A home generator's gas regulator stands on a shelf and must be held upright from the side by a stay on the sheet-steel partition behind it. Taking y from the partition's face, x from the plane of the regulator's two bosses toward the regulator, and z from the bosses' height, the bosses have M6 threads at y = 30 and 162, and the partition has 5 mm pilots at x = 13, z = -4 and 69. Allow 30 N downward midway between the bosses in case the shelf gives way a little; 20,000 stays a year work in damp air at -20 to 40 °C.

The bosses' faces stand square to the partition, so the stay is an angle: a web flat against the bosses and a foot flat against the partition. I blank and fold it from 2.5 mm galvanised steel, which stands the damp without paint.

The web is 173 mm long, enough to pass the far boss by 11 mm. It stands on edge, so that the load bends it across its height and not across its thickness. It is 98 mm high at the partition, and its top slopes down to 30 mm at the free end, because the bending moment falls away there.

The foot is 25.5 mm wide and turns toward the regulator, where the pilots are. Its two 7 mm holes are 73 mm apart, so 30 N at 96 mm pulls on the upper screw with only 30 × 96 / 73 = 39 N. The bosses' bolts pass 6.6 mm holes.

CAD program (FreeCAD, mm):

```python
"""Gas stay, drawn where it stands in the generator.

The partition's face is at y = -372, and the stay reaches from it toward -y. The bosses' faces are at x = 144, and their height is z = 459.
"""

import math
import FreeCAD as App
import Part
from FreeCAD import Vector

PARTITION_Y = -372
CLEAR = 7
REGULATOR_AT = (-468, 419)
GAS_T = 2.5
GAS_STAY_X, GAS_STAY_SCREWS, REGULATOR_BOLTS = 144, [(157, 528), (157, 455)], [(REGULATOR_AT[0] + s * 66, 459) for s in (-1, 1)]


def bend_arc(centre, radius):
    """The quarter arc from the flange on the partition to the plate."""
    middle = radius * math.sqrt(0.5)
    return Part.Arc(centre + Vector(0, radius, 0), centre + Vector(-middle, middle, 0), centre + Vector(-radius, 0, 0)).toShape()


# The section of bent sheet. The inside radius is one thickness.
left, right, end = GAS_STAY_X - GAS_T, GAS_STAY_X + 23, -545
centre = Vector(GAS_STAY_X + GAS_T, PARTITION_Y - 2 * GAS_T, 440)
section = Part.Wire([
    Part.makeLine(Vector(right, PARTITION_Y, 440), Vector(centre.x, PARTITION_Y, 440)),
    bend_arc(centre, 2 * GAS_T),
    Part.makeLine(Vector(left, centre.y, 440), Vector(left, end, 440)),
    Part.makeLine(Vector(left, end, 440), Vector(GAS_STAY_X, end, 440)),
    Part.makeLine(Vector(GAS_STAY_X, end, 440), Vector(GAS_STAY_X, centre.y, 440)),
    bend_arc(centre, GAS_T),
    Part.makeLine(Vector(centre.x, PARTITION_Y - GAS_T, 440), Vector(right, PARTITION_Y - GAS_T, 440)),
    Part.makeLine(Vector(right, PARTITION_Y - GAS_T, 440), Vector(right, PARTITION_Y, 440)),
])
part = Part.Face(section).extrude(Vector(0, 0, 538 - 440))

# The plate's sloping top
corners = [Vector(GAS_STAY_X - 3, y, z) for y, z in [(-547, 469), (-390, 539), (-547, 539)]]
part = part.cut(Part.Face(Part.makePolygon(corners + corners[:1])).extrude(Vector(4, 0, 0)))

# Rounds the corners of the sheet's outline: the only edges as long as the sheet is thick
part = part.makeFillet(3, [e for e in part.Edges if abs(e.Length - GAS_T) < 1e-4])

holes = [Part.makeCylinder(6.6 / 2, 4, Vector(GAS_STAY_X - 3, y, z), Vector(1, 0, 0)) for y, z in REGULATOR_BOLTS]
holes += [Part.makeCylinder(CLEAR / 2, 4, Vector(x, PARTITION_Y - 3, z), Vector(0, 1, 0)) for x, z in GAS_STAY_SCREWS]

result = part.cut(holes)
Part.show(result)
```
